- One of two parallel bars under a drone, 155 mm apart, from which a winch and cameras hang.
- Users' mounts and all our clamps are bored for 12 mm round bar.
- Positions from mid-length: the frame holds it in clamps 14 mm long, centred at ±129. A cross-member's clamp sits at -108, and the winch's two at +35 and +95.
- Rubber end caps push 10 mm on to each end.
- Loads: a snagged line pulls 100 N. With the winch's weight this puts 47 N on the clamp at +35 and 19 N on the one at +95. Without the winch, 6 kg of cameras may hang from the two bars near mid-length in a 3 g landing.
- Every gram counts, and the price is tight. We have no lay-up shop.
- 4,000 a year, used outdoors.

Outside diameter is given, so material, wall and length remain. I treat the bar as resting freely at ±129. The support at +129 then takes 46 N, and the bending moment under the clamp at +35 is 46 x 94 - 19 x 60 = 3.2 N m. The landing is worse: 88 N at mid-length give 88 x 258 / 4 = 5.7 N m.

A 12 mm tube with a 2 mm wall has a section modulus of 136 mm³, so it sees 42 MPa. The bar is specified as wound phenolic tube. That is cheap, but it breaks at about 50 to 100 MPa, depending on its grade, when new and dry, and at less when damp. That is too little to spare for a bar that lands outdoors with cameras on it, and at 7 GPa it would bend 5.5 mm in that landing. So the material must change to carbon tube of the same section, with most of its fibres lengthwise and some around it against the clamps' grip; it bears 300 MPa or more. It weighs little more than half as much as the same tube in aluminium, though it costs more. It is bought as stock and sawn, without tooling.

The length is 294 mm. The frame's clamps end at 136 from the middle and each cap covers 10 mm, so a half length of 147 leaves 1 mm between them. There are no holes: clamps grip anywhere along the bar, and a user can slide a mount to balance the load.

The part in FreeCAD (millimetres):

```python
"""Payload rail. It runs along z from one end at z = 0; mid-length is at z = 147."""

import FreeCAD as App
import Part
from FreeCAD import Vector

RAIL_D = 12
RAIL_L = 294
RAIL_WALL = 2

outer = Part.makeCylinder(RAIL_D / 2, RAIL_L)
bore = Part.makeCylinder(RAIL_D / 2 - RAIL_WALL, RAIL_L)

result = outer.cut(bore)
Part.show(result)
```
